Behind a robot's column are fuses that service staff must reach. This is the right half of the door over them. Sizes in mm: x rearward, y from the middle, z above the floor.
- It continues the column's rear face, which leans forward 5.7° up to z 1060 and rearward 1.8° above, and wraps round onto the side. Half width there: about 136.
- A lit border 13.5 wide is cemented round its edge. The opening in the column has radius 472 about x 432, z 1036, and runs from z 737 to 1321; leave 1.5 round the border.
- Brackets behind offer M4 threads at y 38, z 830 and 1255.
- It carries three 22 mm panel switches: an emergency stop with a 40 head, a selector with a 30 collar, and a main isolator, all worked by hand.
- 100 a year.

The door has to match a curved, tapered skin, so I form it from ABS sheet like any large cover in small numbers: vacuum-formed, 3 mm thick, and routed. Its edge follows radius 457 and runs from z 752 to 1306, which leaves room for the border and its gap.

Two 4.5 mm holes take the M4 screws. With only two, the half comes off quickly.

The switches go where they cannot be confused. The stop is at y 30, z 1190, only 65 mm below the upper screw, so a hard push is soon taken by the bracket. The selector is 50 mm beside it, which leaves 15 mm between the stop's head and the collar. The isolator sits alone at z 905. All three holes are 22.3 mm and square to the local slope, so that the switches seat flat.

The part in CadQuery (millimetres):

```python
"""Door right."""

import math
import cadquery as cq

CLEARANCE = {2.5: 2.9, 3: 3.4, 4: 4.5, 5: 5.5, 6: 6.6, 8: 9, 10: 11}
WALL = 3
SEAM = 0.2
DRAFT = 1.5  # the halves taper from the middle seam
BASE_W = 580
COLUMN_X, COLUMN_EDGE = -172, 20
COLUMN_PROFILE = [(152, 548), (106, 722, 1100), (72, 1060, 1800), (87, 1547)]  # x, z, radius: the front
FLARE_X = -290  # the column's half width is given here, and narrows toward the front
COLUMN_SIDE = -146
DOOR_CENTRE = (432, 1036)
DOOR_R = 457
DOOR_Z = (752, 1306)
DOOR_BRACKET_Z = (830, 1255)
DOOR_SCREW_Y = 38
SWITCH_Y = 30
SELECTOR_Y = 80
STOP_Z = 1190
ISOLATOR_Z = 905


def sin(degrees):
    return math.sin(math.radians(degrees))


def cos(degrees):
    return math.cos(math.radians(degrees))


def tan(degrees):
    return math.tan(math.radians(degrees))


def bend(k):
    """The ends of the arc that rounds a corner of the column's front."""
    before, at, after = (cq.Vector(*c[:2]) for c in COLUMN_PROFILE[k - 1:k + 2])
    back, on = (before - at).normalized(), (after - at).normalized()
    reach = COLUMN_PROFILE[k][2] / math.tan(back.getAngle(on) / 2)
    return [(at + way * reach).toTuple()[:2] for way in (back, on)]


def column_body(inset):
    """The left half of the column around the door, solid: it narrows toward the front."""
    (start_1, end_1), (start_2, end_2) = bend(1), bend(2)
    bottom, top = COLUMN_PROFILE[0], COLUMN_PROFILE[-1]
    profile = (
        cq.Workplane("XZ")
        .moveTo(*bottom)
        .lineTo(*start_1)
        .tangentArcPoint(end_1, relative=False)
        .lineTo(*start_2)
        .tangentArcPoint(end_2, relative=False)
        .lineTo(*top)
        .lineTo(COLUMN_X, top[1])
        .lineTo(COLUMN_X, bottom[1])
        .close()
    )
    if inset:
        profile = profile.offset2D(-inset / cos(DRAFT), "intersection")

    x1, y0 = 210, COLUMN_SIDE + inset
    width = (
        cq.Workplane("XY")
        .polyline([(FLARE_X, 10), (FLARE_X, y0), (x1, y0 + (x1 - FLARE_X) * tan(DRAFT)), (x1, 10)])
        .close()
        .extrude(1700)
    )
    return (
        profile.extrude(300, taper=DRAFT)
        .intersect(width)
        .edges()
        .filter(lambda e: e.Center().x > 50 and e.Center().y < -100)
        .fillet(COLUMN_EDGE - inset)
    )


def door_shape():
    """The side view of the service door, drawn out from the seam."""
    x, z = DOOR_CENTRE
    z0, z1 = DOOR_Z
    low, top = ((x - math.sqrt(DOOR_R ** 2 - (h - z) ** 2), h) for h in (z0, z1))
    return (
        cq.Workplane("XZ", origin=(0, -SEAM, 0))
        .moveTo(*low)
        .threePointArc((x - DOOR_R, z), top)
        .lineTo(400, z1)
        .lineTo(400, z0)
        .close()
        .extrude(BASE_W)
        .edges("|Y and (not >X)")
        .fillet(12)
    )


def on_door(y, z):
    """A workplane on the door's outside, square to it."""
    k = 1 if z < COLUMN_PROFILE[2][1] else 2
    (x0, z0), (x1, z1) = (c[:2] for c in COLUMN_PROFILE[k:k + 2])
    lean = math.degrees(math.atan2(x1 - x0, z1 - z0))
    at = (x0 + (z - z0) * tan(lean) - abs(y) * tan(DRAFT) / cos(lean), y, z)
    way = (cos(lean) * cos(DRAFT), math.copysign(sin(DRAFT), y), -sin(lean) * cos(DRAFT))
    return cq.Workplane(cq.Plane(origin=at, normal=way))


def hole(y, z, d):
    return on_door(y, z).workplane(offset=1).circle(d / 2).extrude(-8)


def make_door_left():
    """Half of the service door over the fuses."""
    return column_body(0).cut(column_body(WALL)).intersect(door_shape())


door = make_door_left().mirror("XZ")
for z in DOOR_BRACKET_Z:
    door = door.cut(hole(DOOR_SCREW_Y, z, CLEARANCE[4]))
for y, z in [(SWITCH_Y, STOP_Z), (SELECTOR_Y, STOP_Z), (SWITCH_Y, ISOLATOR_Z)]:
    door = door.cut(hole(y, z, 22.3))

result = door
```
